- Clear cover over the display of a hand-held toy controller.
- Datum: the case's outer face, z = 0, and the middle of its opening.
- The case wall is 1.8 mm thick. Its opening narrows to 30.17 × 44.17 mm at the inner face, with corners of about 1.6 mm. A bevel round it ends at z = −0.6.
- Behind lies a foam ring, 33 × 46.6 mm outside and 27 × 40.6 mm inside, 1.5 mm thick when free. It should be squeezed to about 1 mm.
- The display's glass is at z = −4.0; only the foam may touch it.
- Room behind the wall: screw bosses leave 47.1 mm along the opening's long side.
- Load: a thumb pressing 20 N in the middle; knocks in the post.
- It goes in from behind and must not fall out forwards. 100,000 a year.

The pane must not fall out forwards, nor touch the glass under a thumb. So it fills the opening from behind, and a flange 1.5 mm wider all round bears on the inside of the wall. At 47 mm long it just passes between the screw bosses.

The pane measures 30 × 44 mm and ends at z = −0.6, level with the foot of the bevel, where it is shielded from scratches. The flange is 1.2 mm thick and ends at −3.0, which leaves the foam 1.0 mm above the display.

Inside the flange the back is hollowed, so the pane is also 1.2 mm thick and 2.2 mm from the glass. Under 20 N it bends about 0.167 × 20 × 27.6² / (2300 × 1.2³) = 0.6 mm. The foam behind the flange can give 1.0 mm at most, so the pane stays off the glass.

Polycarbonate is clear and survives knocks that crack acrylic. It is injection moulded between polished halves, with an even wall against sink marks. The wide gate is on the flange, out of sight.

The model, in build123d:

```python
"""Window. z = 0 is the case's outer face; the middle of the opening is at x = 21.4, y = 0."""

from build123d import *

DRAFT = 0.6
COVER_WALL = 1.8
WINDOW_X = 21.4
WINDOW_L = 30
WINDOW_W = 44
WINDOW_FLANGE = 1.5
WINDOW_SUNK = 0.6
WINDOW_FLANGE_T = 1.2


def drafted(sketch, start, end, angle=DRAFT):
    """The sketch extruded along Z from start to end, narrowing as it goes."""
    solids = []
    for face in sketch.faces():
        prism = Solid.extrude(face, (0, 0, abs(end - start)))
        walls = [f for f in prism.faces() if f.bounding_box().size.Z > 0.01]
        prism = prism.draft(walls, Plane.XY, angle)
        solids.append(Pos(0, 0, start) * (prism if end > start else prism.mirror(Plane.XY)))
    return Part(solids)


def panel(x, y, radius=0):
    """A rectangle from its two ranges."""
    with BuildSketch() as sketch:
        with Locations((sum(x) / 2, sum(y) / 2)):
            Rectangle(abs(x[1] - x[0]), abs(y[1] - y[0]))
        if radius:
            fillet(sketch.vertices(), radius)
    return sketch.sketch


def both(size):
    return -size / 2, size / 2


def window_plan(more=0.0):
    return panel((WINDOW_X - WINDOW_L / 2 - more, WINDOW_X + WINDOW_L / 2 + more), both(WINDOW_W + 2 * more), 1.5 + more)


def window_room():
    return drafted(window_plan(-1.2), -COVER_WALL - WINDOW_FLANGE_T, -COVER_WALL, 2)


with BuildPart() as part:
    add(drafted(window_plan(WINDOW_FLANGE), -COVER_WALL - WINDOW_FLANGE_T, -COVER_WALL))
    add(drafted(window_plan(), -COVER_WALL, -WINDOW_SUNK, 2))
    add(window_room(), mode=Mode.SUBTRACT)

result = part.part
```
